The balance of a pocket watch swings on this axle, five beats a second for years, and the axle's friction sets how far it swings. Measured from the lower endstone's face, the upper endstone is at 5.10. Hole jewels with Ø0.15 bores fill 0 to 0.4 and 4.7 to 5.1. Three parts are driven on and must stay put: a roller, bore Ø0.60, at 0.78 to 2.50; the balance's arm, bore Ø0.80, at 2.95 to 3.25; and the hairspring's split collet, bore Ø0.60, at 3.35 to 4.05. Together they weigh about 0.2 g, and the watch gets knocked in the pocket. The yearly number is 5,000.

Friction torque grows with pivot radius, so the pivots are only Ø0.12. Each is straight for 0.43, just past its 0.4 jewel, then widens in a 0.25 cone to the full shaft. The cone keeps the weak length short and avoids a square corner where a knock would snap it. Pivot and cone alone would still meet in a sharp 44° bend, at the staff's weakest section, so both bends are rounded to R0.05. That takes 0.02 of the straight; the 0.41 left still reaches 0.01 past the jewel.

Length is 5.06, which leaves 0.04 between the endstones.

A Ø1.3 collar from 2.50 to 2.95 gives roller and balance a shoulder each, driven on from opposite ends. The seats are Ø0.61 for the roller, Ø0.82 for the balance and Ø0.61 for the collet, which stops on the step at 3.35. The balance gets the most interference, 0.02, and the others 0.01.

The staff is turned from O1 tool steel and hardened to 56 HRC against wear. The seats are ground and the pivots polished. The lower pivot is cut last, because the staff hangs on it in the lathe.

The model, in CadQuery:

```python
"""Balance staff. Its pivots run out in cones. z = 0 lies 2.10 above the lower endstone's face."""

import cadquery as cq

GRIP = 0.01
TOP = 3
DIAL_FLOOR = -2.1
BALANCE_PIVOT_D = 0.12  # leaves the balance a swing of about 220 degrees upright and 265 flat, when wound
ROLLER_TOP = 0.4
BALANCE_Z = 0.25
BALANCE_H = 0.9
ARM_T = 0.3
ROLLER_SEAT = 0.6
BALANCE_SEAT = 0.8
COLLET_SEAT = 0.6
COLLET_Z = 1.25


def shaft(z, *steps):
    """Diameters one on the other: (diameter, up to this height)."""
    points = []
    for d, to in steps:
        points += [(d / 2, z), (d / 2, to)]
        z = to
    return points


def turned(*points):
    return cq.Workplane("XZ").polyline(points).close().revolve(360, (0, 0), (0, 1))


def edge_at(z):
    """Selects the round edge at this height."""
    return cq.selectors.BoxSelector((-1, -1, z - 0.01), (1, 1, z + 0.01))


ARM_Z = BALANCE_Z + BALANCE_H - ARM_T
PIVOT_L, CONE_L, STAFF_ENDS = 0.43, 0.25, (DIAL_FLOOR + 0.02, TOP - 0.02)
PIVOT_ROUND = 0.05  # between pivot and cone; takes 0.02 of the pivot's straight
STAFF_START = STAFF_ENDS[0] + PIVOT_L + CONE_L
STAFF_STEPS = [(ROLLER_SEAT + GRIP, ROLLER_TOP), (1.3, ARM_Z), (BALANCE_SEAT + 2 * GRIP, COLLET_Z), (COLLET_SEAT + GRIP, STAFF_ENDS[1] - PIVOT_L - CONE_L)]

r = BALANCE_PIVOT_D / 2
bottom, top = STAFF_ENDS
result = turned(
    (0, bottom),
    (r, bottom),
    (r, bottom + PIVOT_L),
    *shaft(STAFF_START, *STAFF_STEPS),
    (r, top - PIVOT_L),
    (r, top),
    (0, top),
).edges(edge_at(bottom + PIVOT_L) + edge_at(top - PIVOT_L)).fillet(PIVOT_ROUND)
```
